The duct guides water past a scooter's propeller and carries its motor. Radii from the propeller axis, distances aft of the inlet plane, mm.

- Propeller: tip radius 42.3, from 46.5 to 57.5.
- Motor mount, from the front: four feet at 90°, radius 43.15, ending at 86; 2.2 screws at 72.
- Leads: three of 2.1, leaving inboard at 76.4 to 80.8. The duct must slide forward past them.
- Housing: eight stops at 22, radii 47.9 to 49.8; outboard channel 2.9 wide at 24.7, 2.5 at 42, its walls reaching in to radius 48, its floor outside radius 50.
- Grille: rests at 19.5, inner radius 45.75; inboard key 1.9 wide, to 21.8.
- Inlet ring: windows 8.6 wide at top and bottom, 19.3 to 22.05, skirt bore 50.
- Rear guard: starts at 108, but for a finger 2.2 to 2.7 wide that reaches forward in the lead slot to 82.9.

Loads: 90 N aft and 0.66 N m from the motor mount, 100 N aft from the grille. The 90 N is the rear guard's pull on the motor mount; the propeller's thrust, 39 N forward, works against it. Salt water; 60,000 a year.

A close blade gap needs a bore that stays round and does not swell in water, so the duct is moulded in PBT-GF30. Its wall is about 2.3 to 3 mm.

The bore narrows all the way aft, so one long core forms it from the inlet. It leaves 1.1 mm outside the blade tips. At 86 mm it steps in by 0.8 mm, and the motor's feet stop there. Four radial holes with recessed seats take their screws.

The front flange rests on the housing's eight stops and passes both aft loads to them, 190 N in all. The thrust takes at most 39 N off the guard's 90 N, so 51 N keeps the flange seated at the drawn sizes. The 90 N comes from 0.2 mm of spring in the guard, 45 N for each 0.1 mm: if moulding tolerances or creep take more than 0.11 mm of it, full thrust lifts the flange off the stops. A 2.2 mm key in the housing's channel takes the torque: 0.66 N m at 48 mm radius is 14 N. A notch in the flange keys the grille, and two barbs, 8 mm wide, hold the ring.

The lead slot is 3.2 mm wide and open at the rear, so the duct can move forward with the leads in place. Slides form the slot and the screw seats.

CAD program (CadQuery, mm):

```python
"""Duct."""

import math
import cadquery as cq

DRAFT = 0.6
LEAN = math.tan(math.radians(DRAFT))
SMALL_CLEAR = 2.5
BARB, BARB_W = [(49, 19.5), (49.8, 19.5), (50.65, 21.3), (50.65, 22), (49, 22)], 8  # on the duct's flange
KEY_W, KEY_R, KEY_END = 2.2, 49.1, 42  # on the duct
DUCT = [(45.7, 19.5), (49.87, 19.5), (49.9, 22), (47.6, 22), (46.2, 32), (45.3, 86), (44.3, 107.4), (42, 107.4), (42.25, 86), (43.05, 86),
        (43.6, 31), [(44.3, 24.5), (45.7, 19.5)]]
LEAD_SLOT = 3.2
STRUT_Z = 72
STRUT_SEAT = 45.2
PHASE_Y = (76.4, 78.6, 80.8)


def block(x0, x1, y0, y1, z0, z1):
    return cq.Workplane("XY", origin=(x0, y0, z0)).box(x1 - x0, y1 - y0, z1 - z0, centered=False)


def rib(x0, x1, y0, y1, tip, root):
    """A rib that has these sizes at its tip and grows by its draft toward the root."""
    g = abs(root - tip) * LEAN
    return (
        cq.Workplane("XY", origin=((x0 + x1) / 2, (y0 + y1) / 2, root))
        .rect(x1 - x0 + 2 * g, y1 - y0 + 2 * g)
        .workplane(offset=tip - root)
        .rect(x1 - x0, y1 - y0)
        .loft(ruled=True)
    )


def rod(x, z, d, length):
    return cq.Workplane("YZ", origin=(x, 0, z)).circle(d / 2).extrude(length)


def around(solid, count, first=0):
    return [solid.rotate((0, 0, 0), (0, 0, 1), first + 360 * k / count) for k in range(count)]


def duct_pins():
    """The four screw holes with their seats, and the slot for the motor's leads, which is open aft so that the duct slides past them."""
    pins = around(rod(41, STRUT_Z, SMALL_CLEAR, 5).union(rod(STRUT_SEAT, STRUT_Z, 4.8, 70)), 4)
    return pins, block(-120, -41, -LEAD_SLOT / 2, LEAD_SLOT / 2, PHASE_Y[0] - 1.2, DUCT[6][1])


pins, slot = duct_pins()
duct = (
    cq.Workplane("XZ")
    .polyline(DUCT[:-1])
    .spline(DUCT[-1], includeCurrent=True)
    .close()
    .revolve(360, (0, 0, 0), (0, 1, 0))
)
duct = duct.union(rib(45.6, KEY_R, -KEY_W / 2, KEY_W / 2, KEY_END, DUCT[2][1] - 0.1))

barb = cq.Workplane("YZ").workplane(offset=-BARB_W / 2).polyline(BARB).close().extrude(BARB_W)
for solid in around(barb, 2):
    duct = duct.union(solid)

for tool in [*pins, slot, block(-53, -47.8, -1.25, 1.25, 19, DUCT[2][1] + 0.01)]:
    duct = duct.cut(tool)

result = duct
```
